- One of two bearers on which a washstand's drawer slides. The same piece should fit left and right; 400 a year.
- Lengths are measured from the front face of the cross rail under the drawer. Its top is the sliding level.
- Cross rail: 44 mm deep and 22 mm thick, with a rebate in its top from 32 to 44 mm, 11 mm deep.
- Rear stile: flat inner face from 319 to 369 mm. The back panel starts at 369 mm. Between the stiles the case side is recessed and gives no support.
- Drawer side: 12 mm thick, its outer face 6.5 mm from the stile's face. A 6 mm guide stands in that gap, on the runner.
- Load: a drawer of 7.8 kg, at worst all on one side.
- Humid room; the sliding face wears.

A section 20 mm wide and 22 mm high covers the 18.5 mm taken by guide, gap and drawer side. It is also as thick as the cross rail, so both undersides line up.

The piece hangs free between the cross rail and the rear stile. With the whole drawer at mid-span, 77 N × 315 mm / 4 on 1,613 mm³ gives under 4 MPa.

It is maple, which wears slowly, oiled and waxed instead of painted. The length is 336 mm, with 0.5 mm of room at each end.

At the front the lower half is cut away, and the remaining 11 mm tongue lies in the cross rail's rebate, level with its top. At the rear one 4 mm screw goes sideways into the stile. Its hole is countersunk in both faces, so one part serves both sides. Sawing, one routed lap and one jig-drilled hole make it.

The part in FreeCAD (millimetres):

```python
"""Runner. Lapped on the cross rail and screwed to the rear stile; countersunk in both faces, it serves either side.

Y runs rearward from 20 mm in front of the cross rail's front face; Z = 0 is the underside, and the drawer slides at Z = 22.
"""

import FreeCAD as App
import Part
from FreeCAD import Vector

DEPTH = 395
STOCK, PLY = 20, 6
FIT, ROOM = 0.2, 0.5  # play between glued cheeks, and at sawn ends and sliding edges
RAIL_W, RAIL_T, LAP = 44, 22, 12
REAR = DEPTH - PLY
RAIL_Y = (STOCK + RAIL_W / 2, REAR - RAIL_W / 2)
REBATE_Y = STOCK + RAIL_W - LAP
LARGE_SCREW = 4
LARGE_CLEAR = 4.2


def block(x, y, z):
    """A box between two values on each axis."""
    return Part.makeBox(
        *(abs(b - a) for a, b in (x, y, z)), Vector(min(x), min(y), min(z))
    )


result = block((-STOCK / 2, STOCK / 2), (REBATE_Y + ROOM, REAR - ROOM), (0, RAIL_T)).cut(
    block((-STOCK, STOCK), (0, REBATE_Y + LAP + FIT), (0, RAIL_T / 2))
)
result = result.cut(
    Part.makeCylinder(
        LARGE_CLEAR / 2, 2 * STOCK, Vector(-STOCK, RAIL_Y[1], RAIL_T / 2), Vector(1, 0, 0)
    )
)
for side in (-1, 1):
    result = result.cut(
        Part.makeCone(
            LARGE_SCREW,
            0,
            LARGE_SCREW,
            Vector(side * STOCK / 2, RAIL_Y[1], RAIL_T / 2),
            Vector(-side, 0, 0),
        )
    )

Part.show(result)
```
